Jets of hot air above a wood fire burn its smoke. This tube, the front one of four, crosses the firebox between two air channels that feed both its ends.

Datum: tube axis; firebox centreline x = 0.

- Channel walls: 3.04 mm thick, fire-side faces at x = ±257, with 30 mm free behind.
- Right wall: oval seat, 26 mm wide and 27.8 mm high.
- Left wall: 26 mm hole. A key 4 mm wide points down from its top to 10.2 mm above the axis.
- Jets: about 340 mm² in all, spread over 440 mm, aimed forward and 20 degrees down.
- It is fitted and replaced from inside the firebox, with pliers only.
- Up to 700 °C. A light baffle board rests on it, about 5 N.
- 1,000 a year with this set of jets.

At 700 °C a thread would seize, so the tube locks by a twist. It is 304 stainless, 25.4 × 1.2 mm, a stock size that fits both seats. It is sawn to 527 mm, 13 mm more than the space between the walls.

The right end goes in first, at a slant, and deep. The left end then slides back over the key through a 5.3 mm notch, and a 45 degree turn carries the key along a keyway 3.8 mm wide. The 4 mm of tube beyond it hooks behind the wall. Heat lengthens the tube by 527 × 18 × 10⁻⁶ × 680, about 6.5 mm, which the open right seat lets through.

Thirty holes of 3.8 mm give 340 mm². The two open ends offer 830 mm², so pressure stays even. The keyway is milled first and the jets are drilled from it, so that they point the right way once locked.

CAD program (FreeCAD, mm):

```python
"""Front air tube. x counts from its left end, which sits 264.42 left of the firebox centreline.
It is drawn halfway through its twist, 22.5 degrees short of locked."""

import math

import FreeCAD as App
import Part
from FreeCAD import Vector

GA11 = 3.04
MOUTH_X = 257
TUBE_D = 25.4
TUBE_WALL = 1.2
TUBE_L = 527
JET_SPAN = 440
TWIST = 45
HOOK, KEYWAY_W, KEYWAY_HALF, NOTCH_W, KEYWAY_R = 4, 3.8, 7.3, 5.3, 1.6
TUBE_X = MOUTH_X + (GA11 + KEYWAY_W) / 2 + HOOK
JETS = [(30, 3.8), (30, 3.5), (20, 3.3), (15, 3.3)]  # count and drill, front to rear


def make_air_tube(count, d):
    """Its left end has a notch that passes over the channel's key, and a keyway that a twist locks it by."""
    axis = Vector(1, 0, 0)
    tube = Part.makeCylinder(TUBE_D / 2, TUBE_L, Vector(), axis).cut(
        Part.makeCylinder(TUBE_D / 2 - TUBE_WALL, TUBE_L, Vector(), axis)
    )

    angle = math.radians(20 + TWIST / 2)  # once locked, forward and 20 degrees down
    direction = Vector(0, -math.cos(angle), -math.sin(angle))
    pitch = JET_SPAN / (count - 1)
    jets = [
        Part.makeCylinder(d / 2, TUBE_D, Vector(TUBE_X - JET_SPAN / 2 + i * pitch, 0, 0), direction)
        for i in range(count)
    ]

    points = [
        (-HOOK, KEYWAY_HALF - NOTCH_W),
        (HOOK, KEYWAY_HALF - NOTCH_W),
        (HOOK, -KEYWAY_HALF),
        (HOOK + KEYWAY_W, -KEYWAY_HALF),
        (HOOK + KEYWAY_W, KEYWAY_HALF),
        (-HOOK, KEYWAY_HALF),
    ]
    outline = Part.makePolygon([Vector(x, y, 0) for x, y in points + points[:1]])
    keyway = Part.Face(outline).extrude(Vector(0, 0, TUBE_D))
    corners = [
        e for e in keyway.Edges
        if e.BoundBox.ZLength > TUBE_D / 2
        and (e.BoundBox.XMax > HOOK + KEYWAY_W - 0.01 or e.BoundBox.YMin < -KEYWAY_HALF + 0.01)
    ]
    keyway = keyway.makeFillet(KEYWAY_R, corners)

    return tube.cut(jets).cut(keyway)


result = make_air_tube(*JETS[0])
Part.show(result)
```
